- First gear of a servo's reduction, fixed on the motor's shaft.
- Heights from the motor's front face: the shaft is 1.5 mm across and ends at 3.65 mm.
- It drives a hardened steel wheel of 51 teeth, module 0.3, shift -0.4, pressure angle 20 degrees. The wheel's face lies from 2.5 to 3.5 mm, its axis 9 mm away. The ratio is 5.67:1.
- It turns in a pocket 4.2 mm across whose roof is at 4.0 mm.
- Motor: 18 mN m at most, 30,200 rpm, both directions, with sudden reversals.
- The finest hob available is module 0.3.
- Greased; it may reach 90 °C.
- 1,500 a year.

Dividing 51 by 5.67 gives 9 teeth, with a pitch radius of 1.35 mm. The motor's 18 mN m is then 13 N at the teeth. On the wheel's 1 mm face that is 44 MPa as force over face and module, or about 130 MPa at the root with a form factor of 3. Brass carries that. It is turned from bar, bored, hobbed and tumbled, with no hardening.

The wall over the shaft is the tight spot. A shift of +0.4, which the wheel's -0.4 asks for, lifts the roots to a radius of 1.095 mm and leaves 0.355 mm. Unshifted it would be 0.235 mm.

The bore is 1.48 mm, a press fit with 0.02 mm of interference, countersunk where the shaft enters. At 1.3 mm long the pinion overlaps the wheel by 0.15 mm on each side. Its tips, 3.5 mm across, clear the pocket by 0.35 mm.

The model, in CadQuery:

```python
"""Motor pinion. Z = 0 is the end where the shaft enters, 2.35 mm above the motor's front face."""

import math
import cadquery as cq

EDGE = 0.1


class Gear:
    def __init__(self, module, teeth, shift, thinning=0.02):
        self.module = module
        self.teeth = teeth
        self.shift = shift
        self.thinning = thinning  # its half of the mesh's backlash

    @property
    def pitch_r(self):
        return self.module * self.teeth / 2

    @property
    def tip_r(self):
        return self.pitch_r + self.module * (1 + self.shift - TOPPING * max(self.shift, 0))

    @property
    def root_r(self):
        return self.pitch_r - self.module * (1.25 - self.shift)

    @property
    def form_r(self):
        """Where the involute ends and the rounded root begins."""
        return max(self.pitch_r * math.cos(math.radians(PRESSURE_ANGLE)), self.root_r + 0.4 * self.module)


PRESSURE_ANGLE, TOPPING = 20, 0.2  # a pinion's tips are cut back by this share of its shift
MOTOR_PINION = Gear(0.3, 9, 0.4)
PRESS = 0.02
MOTOR_PINION_L = 1.3
MOTOR_SHAFT = 1.5


def polar(r, angle):
    return (r * math.cos(angle), r * math.sin(angle))


def half_tooth(gear, r):
    """Half the angle that an involute tooth takes up at this radius."""
    alpha = math.radians(PRESSURE_ANGLE)
    beta = math.acos(min(1, gear.pitch_r * math.cos(alpha) / r))
    at_pitch = (math.pi / 2 + 2 * gear.shift * math.tan(alpha) - gear.thinning / gear.module) / gear.teeth
    return at_pitch + (math.tan(alpha) - alpha) - (math.tan(beta) - beta)


def teeth(gear):
    """A spur gear's outline, one tooth on +x."""
    radii = [gear.form_r + (gear.tip_r - gear.form_r) * t for t in (0, 0.5, 1)]
    pitch = 2 * math.pi / gear.teeth

    def flank(k, side):
        return [polar(r, k * pitch + side * half_tooth(gear, r)) for r in radii]

    outline = cq.Workplane("XY").moveTo(*flank(0, -1)[0])
    for k in range(gear.teeth):
        rising, falling = flank(k, -1), flank(k, 1)[::-1]
        outline = (
            outline.threePointArc(rising[1], rising[2])
            .threePointArc(polar(gear.tip_r, k * pitch), falling[0])
            .threePointArc(falling[1], falling[2])
            .threePointArc(polar(gear.root_r, (k + 0.5) * pitch), flank(k + 1, -1)[0])
        )
    return outline.close()


result = (
    teeth(MOTOR_PINION)
    .extrude(MOTOR_PINION_L)
    # countersunk where the shaft enters
    .faces("<Z")
    .workplane(origin=(0, 0, 0))
    .cskHole(MOTOR_SHAFT - PRESS, MOTOR_SHAFT + 2 * EDGE, 90)
)
```
